You are designing the gear case over each mop pad of a cleaning robot; the same piece serves left and right.

Datum: motor axis at its mounting face, z up, x toward the pad's spindle. The motor hangs below (10 mm boss, M2.5 screws at y ±8). Gears turn about x 15, 34.2 and 52.6, with tip radii 12.4, 16 and 14.2. The first two run on 2 mm pins, the second reaching down to z −2.8. A cover closes at z 12. Three posts carry the case at z 0, at (11, ±16.2) and (74, 0), screwed from below; the cover uses the same points.

The last gear's sleeve needs a 20 × 27 × 4 bearing directly below z 0. Round the sleeve stands a cam ring, 27.8 mm across, up to z −11.5. A coil spring of 29.2 mm round its foot ends at z −28.9 and must not climb. A 26 mm cross pin turns above the ring's ramps.

Keep grease in and splashes out. Peak torque 0.3 N m. 600,000 a year.

One moulding does two jobs here: a gear cup on top and a tower below. Glass-filled nylon keeps the bearing and the pins in line under load.

The cup has a 2 mm floor and 1.6 mm walls, about 0.7 mm clear of the largest gear. The pins stand in blind 1.98 mm seats, the second in a boss that runs down to z −4.

The tower drops to z −28.5. Its bore is 28.4 mm at the foot, which passes the cam ring and the cross pin. The spring is 29.2 mm across, so the tower's rim overlaps it and stops it 0.4 mm above its place, which also keeps the cam down. The tower wraps the greased sleeve and pin and keeps splashes off them.

The bearing presses in from below, 0.08 mm tight, against a shoulder with a 25.2 mm opening. Each screw boss has a pilot from both faces, so three bosses serve posts and cover.

The model, in build123d:

```python
"""Mop gear case. Its tower carries the gear's bearing, shuts the grease in, and keeps the one-way spring and the cam down."""

import math
from build123d import *

SIDES = (1, -1)  # left, right
DRAFT = 0.6
GRIP = 0.08  # how much tighter a moulded seat is than what is pressed into it
SMALL_PILOT = 1.75
SMALL_BOSS = 5


def polar(r, angle, x=0, y=0):
    return x + r * math.cos(math.radians(angle)), y + r * math.sin(math.radians(angle))


def chain(*steps):
    """The axes of a gear train from the motor on, by centre distance and direction."""
    axes = [(0, 0)]
    for distance, angle in steps:
        axes.append(polar(distance, angle, *axes[-1]))
    return axes


PINION, FIRST_WHEEL = (0.5, 12, 0.3), (0.5, 48, -0.3)
FIRST_PINION = (0.6, 12, 0.3)
SECOND_WHEEL = (0.6, 52, -0.3)
SECOND_PINION, OUTPUT_GEAR, MOP_GEAR = (0.8, 12, 0.3), (0.8, 40, -0.3), (0.8, 34, -0.3)
PIN_SEAT = 1.98
PIN_Z = 0.9
LONG_PIN_Z = -2.8
CASE_PLATE = 2
CASE_H = 12
CASE_WALL = 1.6
FIRST_TEETH = (4.2, 7.2)
WHEEL_MESHES = [(PINION, FIRST_WHEEL), (FIRST_PINION, SECOND_WHEEL), (SECOND_PINION, OUTPUT_GEAR)]
MOP_MESHES = [*WHEEL_MESHES[:2], (SECOND_PINION, MOP_GEAR)]


def train(meshes, *angles):
    return chain(*[(a[0] * (a[1] + b[1]) / 2, angle) for (a, b), angle in zip(meshes, angles)])


MOTOR_365 = (27.7, 32.6, 10, 2.3, 8, 2.5)
MOTOR_SEAT = 1.5  # under the heads of the M2.5 screws
MOP_AXES = train(MOP_MESHES, 0, 0, 0)
MOP_FACE_Z = 60
MOP_RADII, MOP_BOSSES = (14, 14.6, 18.3, 16.7), [(11, 16.2), (11, -16.2), (74, 0)]
TOWER_Z = 31.5
MOP_BEARING = (20, 27, 22.2, 4)


def circle(x, y, d):
    return Pos(x, y) * Face(Wire.make_circle(d / 2))


def hull(circles, grow=0):
    """The outline that a band takes round circles (x, y, r)."""
    circles = [(x, y, r + grow) for x, y, r in circles]
    outer = [max(circles, key=lambda c: c[0] * math.cos(k * math.pi / 90) + c[1] * math.sin(k * math.pi / 90) + c[2]) for k in range(180)]
    outer = [c for k, c in enumerate(outer) if c != outer[k - 1]]
    pairs = list(zip(outer, outer[1:] + outer[:1]))
    ways = [math.degrees(math.atan2(b[1] - a[1], b[0] - a[0]) - math.acos((a[2] - b[2]) / math.dist(a[:2], b[:2]))) for a, b in pairs]
    edges = []
    for k, (a, b) in enumerate(pairs):
        turn = (ways[k] - ways[k - 1]) % 360
        edges.append(Edge.make_three_point_arc(*[polar(a[2], ways[k - 1] + f * turn, *a[:2]) for f in (0, 0.5, 1)]))
        edges.append(Edge.make_line(polar(a[2], ways[k], *a[:2]), polar(b[2], ways[k], *b[:2])))
    return Face(Wire(edges))


def slot(a, b, width):
    return hull([(*a, width / 2), (*b, width / 2)])


def prisms(sketch, z0, z1, draft=DRAFT, on=Plane.XY):
    """Sketches extruded from z0 to z1, narrowing on the way; up to 3 high they take no draft."""
    solids = []
    for face in [f for s in (sketch if isinstance(sketch, list) else [sketch]) for f in s.faces()]:
        solid = Solid.extrude(Pos(0, 0, z0) * face, (0, 0, z1 - z0))
        if draft and abs(z1 - z0) > 3.01:
            walls = [f for f in solid.faces() if abs(f.normal_at().Z) < 0.5]
            solid = solid.draft(walls, Plane((0, 0, z0), z_dir=(0, 0, z1 - z0)), draft)
        solids.append(on.location * solid)
    return solids


def pad(*sizes, **words):
    add(prisms(*sizes, **words))


def pocket(*sizes, **words):
    add(prisms(*sizes, **words), mode=Mode.SUBTRACT)


def bosses(points, d, *sizes, **words):
    pad([circle(*p, d) for p in points], *sizes, **words)


def holes(points, d, z0, z1, draft=0, **words):
    pocket([circle(*p, d) for p in points], z0, z1, draft, **words)


def pilots(points, d, mouth, end, **words):
    holes(points, d, mouth, end, DRAFT, **words)


def case_plan(axes, radii, screws, inset=0):
    return hull([(*p, r) for p, r in zip(axes, radii)] + [(*p, SMALL_BOSS / 2) for p in screws], -inset)


def case_features(axes, radii, screws, motor, across=90, long_pin=True):
    """What all gear cases share: the cup, its screw bosses, the motor's seat and the seats of two pins."""
    pad(case_plan(axes, radii, screws), CASE_H, 0)
    pocket(case_plan(axes, radii, screws, CASE_WALL), CASE_H, CASE_PLATE)
    bosses(screws, SMALL_BOSS - 0.3, CASE_PLATE, CASE_H)
    bosses([axes[1]], 5, CASE_PLATE, FIRST_TEETH[0] - 0.4)
    pilots(screws, SMALL_PILOT, CASE_H, 5.9)
    pilots(screws, SMALL_PILOT, 0, 5)
    holes([axes[0]], motor[2] + 0.1, 0, CASE_PLATE)
    ends = [polar(s * motor[4], across) for s in SIDES]
    holes(ends, motor[5] + 0.3, 0, CASE_PLATE)
    if motor[5] > 2:
        pocket(slot(*ends, 5.4), MOTOR_SEAT, CASE_PLATE)
    holes(axes[1:3], PIN_SEAT, PIN_Z, CASE_H)
    if long_pin:
        bosses([axes[2]], 5.4, 0, LONG_PIN_Z - 1.2)
        holes([axes[2]], PIN_SEAT, LONG_PIN_Z, CASE_H)


output, foot = [MOP_AXES[3]], TOWER_Z - MOP_FACE_Z
_, outside, _, wide = MOP_BEARING
with BuildPart() as case:
    case_features(MOP_AXES, MOP_RADII, MOP_BOSSES, MOTOR_365)
    bosses(output, 32.6, 0, foot)
    holes(output, 28.4, foot, -wide, DRAFT)
    holes(output, outside - GRIP, -wide, 0)  # ball bearing 6704
    holes(output, outside - 1.8, 0, CASE_PLATE)

result = case.part
```
